Pairs of sheet-steel service doors close against a magnetic catch on the floor. Each leaf needs something for the magnet to hold.

The leaf is a tray of 1.5 mm steel, 20 mm deep, with its edges folded inward. Its bottom hangs 3 mm above the floor, and its free edge is 1.5 mm from the middle between the leaves. The catch stands on that middle. Its face is 20 mm behind the leaf's outer face, and its magnet reaches 22 mm to either side and 24 mm up from the floor. It pulls each leaf with 40 N.

Whatever you add must be joined to the leaf before painting, without a mark on the outer face. Six leaves a machine make 720 pieces a year.

The magnet needs flat steel in the plane of the leaf's rear edge. An angle gives it: a plate 50 mm wide and 30 mm high faces the catch, and a 16 mm tab runs forward on the inside of the leaf's lower edge. The tab is spot welded there, so the outer face stays clean.

The plate starts 4 mm from the leaf's free edge, clear of the folded side. It covers 16.5 mm of the magnet's half and stands higher than the magnet.

The 40 N act about 10 mm above the bend. On 50 x 1.5 mm that is 40 x 10 / 19 = 21 MPa, so 1.5 mm is enough. DC01 is magnetic and welds to the leaf. The piece is laser cut, folded once, and powder coated with its leaf. The paint costs a little of the magnet's pull.

The model, in OpenSCAD:

```openscad
// Strike plate, drawn lying on its back: y points up, and the face toward the catch is z = 0.
// Its tab is spot welded to the leaf's lower edge, on y = 0

$fn = 96;

SKIN_T = 1.5;
STRIKE_W = 50;
STRIKE_H = 30;
STRIKE_TAB = 16;

// Points of an arc about c, from angle a to angle b.
function arc(c, r, a, b) =
    let (n = ceil($fn * abs(b - a) / 360))
    [for (i = [0:n]) let (w = a + (b - a) * i / n) c + r * [cos(w), sin(w)]];

// The section of a sheet of thickness t, folded down at the origin.
// The bend has an inner radius of t and an outer radius of 2 * t.
module folded(length, tab, t) {
    centre = [2 * t, -2 * t];
    polygon(concat(
        [[length, 0]],
        arc(centre, 2 * t, 90, 180),
        [[0, -tab], [t, -tab]],
        arc(centre, t, 180, 90),
        [[length, -t]]
    ));
}

rotate([90, 0, 90])
    linear_extrude(height = STRIKE_W, center = true)
        folded(STRIKE_H, STRIKE_TAB, SKIN_T);
```
